Cast aluminium links are bolted to the joints of a robot arm by M8 screws of class 12.9. Each screw is tightened to 20 kN, and its head, 13 mm across, would sink into the casting. Something must spread that load.

- The screws stand on a circle of 70 mm radius, 30° apart. Holes in the casting are 9 mm.
- The machined floor under the heads runs from radius 56 to 78.5.
- The floor is 11 mm thick, and the M8 × 25 screws must enter the joint by at least 11 mm.
- The casting should see no more than 160 MPa.
- In some links the pieces are set in by hand through a window, so fewer loose pieces are better, and they shouldn't turn with the screw.

In an arm 20 of these screws need it, which makes 4,000 screws a year.

A bare head presses on 133 − 64 = 69 mm², which gives 290 MPa. The casting would yield, and the screw would lose its preload.

I join two neighbouring screws with one curved washer. It halves the number of loose pieces, and the second screw keeps it from turning. It is 16 mm wide and follows the 70 mm radius, so its outer edge lies at 78, just inside the machined floor. Counting only a 16 mm circle round each screw, the area is 201 − 64 = 137 mm², and the pressure 146 MPa.

The washer must be hard, or it would only dish under the head. I use spring steel strip, 2 mm thick. The screw then enters 25 − 11 − 2 = 12 mm. Laser cutting suits hard strip and a curved outline without a punch. Tumbling takes off the burrs, which would otherwise dig into the aluminium, and blackening protects the surface. The holes are 9 mm, like those in the casting.

The part in CadQuery (millimetres):

```python
"""Large link washer."""

import math
import cadquery as cq

CLEARANCE = {2.5: 2.7, 3: 3.4, 4: 4.5, 5: 5.5, 6: 6.6, 8: 9, 12: 14}
HEAD = {2.5: 4.5, 3: 5.5, 4: 7, 5: 8.5, 6: 10, 8: 13}  # ISO 4762
BOLTS = 12


def polar(radius, angle):
    return radius * math.cos(math.radians(angle)), radius * math.sin(math.radians(angle))


out_bolt_r, out_bolt = 70, 8
spot_r = out_bolt_r + HEAD[out_bolt] / 2 + 2  # the machined ring under the output screws
WASHER, WASHER_PLAY = 2, 0.5

half = 180 / BOLTS
outer_r = spot_r - WASHER_PLAY
inner_r = 2 * out_bolt_r - outer_r

washer = (
    cq.Workplane("XY")
    .moveTo(*polar(outer_r, -half))
    .threePointArc((outer_r, 0), polar(outer_r, half))
    .tangentArcPoint(polar(inner_r, half), relative=False)
    .threePointArc((inner_r, 0), polar(inner_r, -half))
    .tangentArcPoint(polar(outer_r, -half), relative=False)
    .close()
    .extrude(WASHER)
    .faces(">Z")
    .workplane(origin=(0, 0, 0))
    .pushPoints([polar(out_bolt_r, turn) for turn in (-half, half)])
    .hole(CLEARANCE[out_bolt])
)

result = washer
```
